- Carries a driven wheel and drives the last wheel of a gearbox.
- Datum: front face of the front bearing.
- Taper bearings with 15 mm bore, at 0 to 14.25 and 67.75 to 82.
- Driven wheel: bore 20 mm, from 47 to 67.75, with a keyway 6 mm wide and 2.8 mm deep. It waits in the housing while the shaft is pushed in, and must turn freely until the key enters.
- Wheel to be driven: 61 teeth, module 2, 20 degrees, 15 degree left-hand helix, shift -0.4, from 16 to 46. Centre distance 76.61 mm, reduction about 4.7.
- The shaft enters through a 42 mm bore.
- Peak 100 Nm: 7.4 kN on the driving teeth, 1.4 kN net thrust, either way. Up to 155 rpm, in oil.
- 5,000 a year; no ground flanks.

A reduction of 4.7 gives a pinion of 13 teeth, with a root diameter of 23.5 mm. A separate pinion could not sit on a 20 mm seat: its keyway would reach 12.8 mm from the axis, beyond the 11.8 mm tooth root. So the teeth are cut on the shaft itself.

The shaft is turned from 16MnCr5 bar, hobbed, carburised and ground on its seats. A shift of +0.4 avoids undercut. The teeth are 32 mm wide and overlap the wheel by 1 mm at each end. They measure 32.5 mm over the tips, which passes the 42 mm bore.

The rear end of the pinion is the shoulder for the driven wheel. The wheel seat is 20.025 mm for a press fit. Its last 4.5 mm are 19.97 mm, so the wheel can turn there until the key finds its slot.

The part in build123d (millimetres):

```python
"""Second pinion shaft, with z = 0 at the front face of the front bearing.

The stations (x and ..._X) count from a plane 2 mm behind that face.
"""

import math
from collections import namedtuple
from build123d import *

BREAK = 0.5  # chamfer on turned edges


def polar(radius, angle, centre=(0, 0)):
    return centre[0] + radius * math.cos(math.radians(angle)), centre[1] + radius * math.sin(math.radians(angle))


Ring = namedtuple("Ring", "bore outer width")
FIRST_BEARING = Ring(15, 42, 13)
TAPER_BEARING = Ring(15, 42, 14.25)  # 30302
SHIM = Ring(30, 41.8, 1)
Clip = namedtuple("Clip", "thick groove slot lug back hole gap")
CLIP_42 = Clip(1.75, 44.5, 1.85, 5.9, 4.1, 2.5, 7)
Key = namedtuple("Key", "seat width height length in_shaft in_hub x form", defaults=["A"])  # DIN 6885, A with round ends and B with square ones
SECOND_KEY = Key(20, 6, 6, 18, 3.5, 2.8, 55)
HELIX, PRESSURE_ANGLE, BACKLASH = 15, 20, 0.08  # backlash of each gear
TIGHT = 0.025
K6 = 0.01
PILOT = 0.03
Gear = namedtuple("Gear", "module teeth shift hand x width")
SECOND_WHEEL = Gear(1.25, 67, 0, 1, 45, 12)
SECOND_PINION = Gear(2, 13, 0.4, 1, 13, 32)
Hub = namedtuple("Hub", "d front rear")  # how far it stands out of the toothed rim
SECOND_HUB = Hub(40, 0, 8.75)


def pitch_radius(gear):
    return gear.module * gear.teeth / math.cos(math.radians(HELIX)) / 2


def tip_radius(gear):
    return pitch_radius(gear) + gear.module * (1 + gear.shift)


def twist(gear):
    """Degrees that the teeth turn in a millimetre of width."""
    return gear.hand * math.degrees(math.tan(math.radians(HELIX)) / pitch_radius(gear))


OUTPUT_AXIS = (0, 0)
FRONT_SEAT_X = 10
RELIEF_D = 36
CAGE_ROOM = 2
FRONT_BEARING_X = FRONT_SEAT_X - FIRST_BEARING.width
SECOND_REAR_X = SECOND_WHEEL.x + SECOND_WHEEL.width + SECOND_HUB.rear
SECOND_FLOOR_X = SECOND_REAR_X + TAPER_BEARING.width
FRONT_CLIP_X = FRONT_BEARING_X - SHIM.width - CLIP_42.thick
ADJUSTING_RING = Ring(RELIEF_D, SHIM.outer, CAGE_ROOM)  # ground to give the taper bearings 0 to 0.05 of end play
FRONT_TAPER_X = FRONT_CLIP_X + CLIP_42.thick + ADJUSTING_RING.width
Shaft = namedtuple("Shaft", "x steps leads")
SECOND_SHAFT = Shaft(FRONT_TAPER_X, [(TAPER_BEARING.bore + K6, FRONT_TAPER_X + TAPER_BEARING.width), (23.2, SECOND_WHEEL.x),
                                     (SECOND_KEY.seat + TIGHT, SECOND_REAR_X - 5), (SECOND_KEY.seat - PILOT, SECOND_REAR_X - BREAK),
                                     (TAPER_BEARING.bore + K6, SECOND_FLOOR_X)], {FRONT_TAPER_X + TAPER_BEARING.width: 0})


def revolved(points, rounds=()):
    """A solid about Z from (radius, z) points; rounds are (point, fillet radius)."""
    with BuildPart() as body:
        with BuildSketch(Plane.XZ) as section:
            Polygon(*points, align=None)
            for point, radius in rounds:
                fillet(section.vertices().sort_by_distance(point)[0], radius)
        revolve(axis=Axis.Z)
    return body.part


def station(x, axis=OUTPUT_AXIS):
    return Plane((x, *axis), x_dir=(0, 1, 0), z_dir=(1, 0, 0))


def teeth(gear):
    """The helical involute rim as a full disc, with a tooth on +X at z = 0."""
    radius, tip = pitch_radius(gear), tip_radius(gear)
    pressure = math.atan(math.tan(math.radians(PRESSURE_ANGLE)) / math.cos(math.radians(HELIX)))
    base, root, step = radius * math.cos(pressure), tip - 2.25 * gear.module, 360 / gear.teeth
    at_pitch = (math.pi / 2 + 2 * gear.shift * math.tan(math.radians(PRESSURE_ANGLE))) / gear.teeth - BACKLASH / radius / 2
    flank = []
    for share in (0, 0.15, 0.4, 0.7, 1):
        r = max(base, root) + share * (tip - max(base, root))
        roll = math.acos(base / r)
        flank.append((r if share else root, math.degrees(at_pitch + math.tan(pressure) - pressure - math.tan(roll) + roll)))
    with BuildLine() as tooth:
        rising = Spline(*[polar(r, -half) for r, half in flank])
        falling = Spline(*[polar(r, half) for r, half in flank])
        Line(rising @ 1, falling @ 1)
        Line(falling @ 0, polar(root, step - flank[0][1]))
    section = Face(Wire([edge.rotate(Axis.Z, k * step) for k in range(gear.teeth) for edge in tooth.edges()]))
    return Solid.extrude_linear_with_rotation(section, (0, 0, 0), (0, 0, gear.width), twist(gear) * gear.width)


def shaft_profile(shaft):
    """(radius, z) along a stepped shaft, with a 30 degree lead-in on each free edge."""
    radii, ends, points = [0, *(d / 2 for d, _ in shaft.steps), 0], [shaft.x, *(x for _, x in shaft.steps)], []
    for before, r, after, start, end in zip(radii, radii[1:], radii[2:], ends, ends[1:]):
        for x, neighbour, way in ((start, before, 1), (end, after, -1)):
            lead, z = shaft.leads.get(x, BREAK), x - shaft.x
            points += [(r - lead, z), (r, z + way * lead * math.sqrt(3))][::way] if 0 < lead < r - neighbour else [(r, z)]
    return points


def seat_length(key):
    return key.length + key.width * (key.form == "B")


shaft = SECOND_SHAFT
key = SECOND_KEY
pinion = SECOND_PINION

profile = shaft_profile(shaft)
with BuildPart() as body:
    add(revolved([(0, 0), *profile, (0, profile[-1][1])]))
    if pinion:
        with Locations((0, 0, pinion.x - shaft.x)):
            add(teeth(pinion))
    with BuildSketch(station(key.seat / 2 - key.in_shaft, (0, key.x - shaft.x))):
        SlotOverall(seat_length(key), key.width, rotation=90)
    extrude(amount=key.height, mode=Mode.SUBTRACT)

result = body.part
```
